The last gear of a toy rover's drive spins a flywheel at 9,300 rpm. If a child blocks the wheels, the flywheel must slip and not strip teeth.

Heights are from the gearbox's middle plane, along the shaft:
- Driven by an acetal wheel: 36 teeth, module 0.5, shift −0.3, height −2.8 to −1.3; centres 12 mm apart; ratio 3.
- Shaft: 2 mm, knurled to 2.16 mm, with a shoulder at −11.2.
- Flywheel: a zinc disc from −0.2 to 4.4. Its bore is a cone, 20° to the axis, 4.3 mm wide at the upper end.
- Spring: 2.2 N, 4.5 mm inside, on the disc's upper face; a collar pressed on the shaft must hold it at 4 mm length.
- Slip at about 5 N mm.
- 100,000 a year, pressed together by hand.

Slipping and running true are one problem here: at this speed, play under the disc would shake the toy. A cone solves both, since the spring centres the disc on it. At 20° it does not jam, because tan 20° = 0.36 is more than the friction of about 0.25. It slips at 2.2/sin 20° × 0.25 × 3 = 4.8 N mm.

I mould pinion, cone and spacers in one piece of PA6, which runs well against the acetal wheel. The pinion has 12 teeth, shifted by +0.3 against undercut, and is 2.7 mm long for a 1.5 mm mate.

Below the teeth, a spacer of 4.6 mm diameter reaches down to the shaft's shoulder and sets the height. Its bore is loose at 2.3 mm, so the press fit begins only inside the pinion and runs 11.3 mm from there. Above the cone, a 4 mm hub guides the spring. It is 4 mm long, so a collar pushed against it sets the spring's length.

The part in CadQuery (millimetres):

```python
"""Flywheel pinion."""

from math import acos, cos, pi, radians, sin, tan
import cadquery as cq

RIB_DRAFT = 0.6
TIGHT = 0.04  # a bore under its shaft, whose knurl stands 0.16 over size
LEAD = 0.4  # chamfer that leads a part into its seat
MODULE = 0.5
PINION = 12
SHIFT = 0.3
BACKLASH = 0.08
SHAFT_D = 2
SPACER_D = 4.6
SPACER_BORE = 2.3
SPACER_DRAFT = 1
GEAR_LEVELS = (-10.7, -5.5, -2.8, -0.2)  # where each stage's wheel, and last the flywheel, begins
PINION_SPARE = 0.5
SHOULDER_TOP_Z = GEAR_LEVELS[0] - PINION_SPARE  # each gear is pressed down to its shaft's shoulder
DISC_T = 4.6
DISC_BORE = 4.3
CONE_ANGLE = 20
CONE_SPARE = 0.4
CLUTCH_HUB_D = 4
CLUTCH_FITTED = 4
CLUTCH_SPRING_Z = GEAR_LEVELS[3] + DISC_T
COLLAR_Z = CLUTCH_SPRING_Z + CLUTCH_FITTED


def slope(angle):
    return tan(radians(angle))


def turned(profile):
    """A solid of revolution about the z axis, from (radius, height) corners."""
    return cq.Workplane("XZ").polyline(profile).close().revolve(360, (0, 0, 0), (0, 1, 0))


def pinion(foot, top):
    """An involute spur pinion from foot to top, with a gap on +x."""
    # each flank is one arc through three points of the involute
    pitch_r, pressure = MODULE * PINION / 2, radians(20)
    base_r, root_r, tip_r = pitch_r * cos(pressure), pitch_r + MODULE * (SHIFT - 1.25), pitch_r + MODULE * (SHIFT + 0.95)
    mid_r = (root_r + tip_r) / 2
    thickness = MODULE * (pi / 2 + 2 * SHIFT * tan(pressure)) - BACKLASH / 2

    def involute(angle):
        return tan(angle) - angle

    def half(r):
        return thickness / (2 * pitch_r) + involute(pressure) - involute(acos(min(base_r / r, 1)))

    def point(r, angle):
        return r * cos(angle), r * sin(angle)

    outline = cq.Workplane("XY", origin=(0, 0, foot))
    for k in range(PINION):
        mid = pi / PINION + 2 * pi * k / PINION
        root = point(root_r, mid - half(root_r))
        outline = outline.lineTo(*root) if k else outline.moveTo(*root)
        outline = (
            outline
            .threePointArc(point(mid_r, mid - half(mid_r)), point(tip_r, mid - half(tip_r)))
            .lineTo(*point(tip_r, mid + half(tip_r)))
            .threePointArc(point(mid_r, mid + half(mid_r)), point(root_r, mid + half(root_r)))
        )
    return outline.close().extrude(top - foot)


def shaft_seat(foot, top):
    """A gear's bore: tight from foot to top, and below that the looser bore of a spacer."""
    r, wide = (SHAFT_D - TIGHT) / 2, SPACER_BORE / 2
    return turned([
        (0, SHOULDER_TOP_Z),
        (wide + 0.15, SHOULDER_TOP_Z),
        (wide, foot),
        (r, foot + LEAD),
        (r, top),
        (0, top),
    ])


def cone_point(z):
    """On the clutch's cone."""
    return DISC_BORE / 2 + (CLUTCH_SPRING_Z - z) * slope(CONE_ANGLE), z


def make_flywheel_pinion():
    """A spring presses the flywheel on its cone, which centres it without play, and on which it slips if the wheels are forced."""
    z = GEAR_LEVELS[3] - CONE_SPARE
    foot = GEAR_LEVELS[2] - PINION_SPARE
    body = turned([
        (0, SHOULDER_TOP_Z),
        (SPACER_D / 2 - (foot - SHOULDER_TOP_Z) * slope(SPACER_DRAFT), SHOULDER_TOP_Z),
        (SPACER_D / 2, foot),
        (SPACER_D / 2, z),
        cone_point(z),
        cone_point(CLUTCH_SPRING_Z),
        (CLUTCH_HUB_D / 2, CLUTCH_SPRING_Z),
        (CLUTCH_HUB_D / 2 - CLUTCH_FITTED * slope(RIB_DRAFT), COLLAR_Z),
        (0, COLLAR_Z),
    ])
    return body.union(pinion(foot, z)).cut(shaft_seat(foot, COLLAR_Z))


result = make_flywheel_pinion()
```
